- Spreads the light of a small lamp in a drone's nose and closes the hull over it. One sits on each side, mirrored; 80 a year.
- Pocket: 7 mm deep, its outline two circles of 7.15 and 9.65 mm radius, 46 mm apart, joined by tangents.
- Lamp: a round board 13 mm across and 1.6 thick on the pocket's floor, midway between the circles, with its three diodes facing out and its lead coming from behind. It gives off 0.28 W.
- The hull's skin curves away toward both ends of the pocket.
- Sun, rain and air at 40 °C. It carries no load.

The lamp is three bright points, and the lens should glow as one shape. I print it in opal resin, which scatters the light, with its back on the platform, and clear-coat it against sunlight.

The outline is the pocket's less 0.15 mm all round for glue. It is symmetrical about its long axis, so one shape serves both sides of the nose.

The top is an arch of 120 mm radius, to follow the falling skin. It stands 2 mm above the pocket's rim plane in the middle, and its edge is rounded by 2.5 mm. A recess in the back, 13.8 mm across and 5 deep, takes the board and leaves 3.4 mm for the diodes. About 4 mm of resin remains in front of them.

CAD program (CadQuery, mm):

```python
"""Nose lens."""

import math
import cadquery as cq

EYE_LENGTH, EYE_R, EYE_ARCH, EYE_PROUD, EYE_DEEP = 46, (7, 9.5), 120, 2, 7
LIGHT_D = 13


def eye_outline():
    """Two circles and their tangents."""
    (r0, r1), half = EYE_R, EYE_LENGTH / 2
    sine = (r1 - r0) / EYE_LENGTH
    cosine = math.sqrt(1 - sine**2)
    return (
        cq.Workplane("XY")
        .moveTo(-half - r0 * sine, r0 * cosine)
        .threePointArc((-half - r0, 0), (-half - r0 * sine, -r0 * cosine))
        .lineTo(half - r1 * sine, -r1 * cosine)
        .threePointArc((half + r1, 0), (half - r1 * sine, r1 * cosine))
        .close()
    )


arch = (
    cq.Workplane("XZ", origin=(0, 0, EYE_DEEP + EYE_PROUD - EYE_ARCH))
    .circle(EYE_ARCH)
    .extrude(20, both=True)
)
light = cq.Workplane("XY").circle(LIGHT_D / 2 + 0.4).extrude(5)

lens = (
    eye_outline()
    .extrude(EYE_DEEP + 2 * EYE_PROUD)
    .intersect(arch)
    .faces(">Z")
    .edges()
    .fillet(2.5)
    .cut(light)
)

result = lens
```
